A plastic seed hopper hangs from the drone's frame by six bolts through its top wall. The wall is 3 mm polyethylene, which creeps, so the rivet nuts in it need something firm to bear on from inside. Design that backing; three identical pieces make up the round, 3,000 a year.

From the hopper's axis: the mouth's edge is at radius 142, and the wall's underside is flat from there to 167. The rivet nuts are 7 mm in the shank, at radius 157, 60 degrees apart. They grip 5.5 to 8 mm, and a 1.5 mm ring already lies on top of the wall. Each bolt carries about 42 N in a 2 g pull-up, with the hopper full.

The pieces go in through the finished mouth. They live among seed and fertiliser.

Only a flat plate is needed, so it is laser-cut from 1.5 mm 6061 and anodised against the fertiliser. With the wall and the ring above, the grip is 1.5 + 3 + 1.5 = 6 mm, inside the rivet nut's range.

It covers radii 146 to 166. That stays on the flat of the wall and back from the mouth's edge, and leaves at least 5.5 mm of metal beside each 7 mm hole.

A whole ring 332 mm across won't go through a 284 mm mouth lying flat. An arc of 116 degrees is at most 282 mm from corner to corner, so it will. Three of them leave gaps of 4 degrees, so they can't ride up on one another. Each plate has two holes, 30 degrees either side of its middle, so it can't turn once riveted. The corners are rounded by 3 mm to spare the plastic and the fitter's hands.

The part in build123d (millimetres):

```python
"""Lip plate. A third of a ring, so that it passes the hopper's mouth."""

from math import cos, degrees, radians, sin, tan
from build123d import *

HOPPER_BOLT_R = 157
LIP_T = 1.5
LIP_PLATE_RS = (146, 166)
LIP_PLATE_ARC = 116
RIVET_NUT_D = 7


def polar(r, angle, z=0):
    return Vector(r * cos(radians(angle)), r * sin(radians(angle)), z)


def slope(angle):
    return tan(radians(angle))


def rod(d, a, b, draft=0):
    """A round bar from a to b, d across at a, that narrows by its draft."""
    a, b = Vector(a), Vector(b)
    length, plane = (b - a).length, Plane(a, z_dir=b - a)
    return Solid.make_cone(d / 2, d / 2 - length * slope(draft), length, plane) if draft else Solid.make_cylinder(d / 2, length, plane)


def post(d, z0, z1, at=(0, 0), draft=0):
    x, y = tuple(at)[:2]
    return rod(d, (x, y, z0), (x, y, z1), draft)


def sector(r0, r1, middle, arc, z0, z1, draft=0):
    """A piece of a ring, of that plan at z0, that narrows toward z1 by its draft."""
    def ring(z, e):
        ends = [[polar(r, middle + s * (arc / 2 - degrees(e / r)), z) for s in (-1, 0, 1)] for r in (r0 + e, r1 - e)]
        return Wire([Edge.make_three_point_arc(*ends[1]), Edge.make_line(ends[1][2], ends[0][2]),
                     Edge.make_three_point_arc(*ends[0][::-1]), Edge.make_line(ends[0][0], ends[1][0])])
    if not draft:
        return Solid.extrude(Face(ring(z0, 0)), (0, 0, z1 - z0))
    return Solid.make_loft([ring(z0, 0), ring(z1, abs(z1 - z0) * slope(draft))], ruled=True)


def cut(*tools):
    add(list(tools), mode=Mode.SUBTRACT)


with BuildPart() as plate:
    add(sector(*LIP_PLATE_RS, 0, LIP_PLATE_ARC, 0, LIP_T))
    fillet(plate.edges().filter_by(Axis.Z), 3)
    cut(*[post(RIVET_NUT_D, 0, LIP_T, polar(HOPPER_BOLT_R, a)) for a in (-30, 30)])

result = plate.part
```
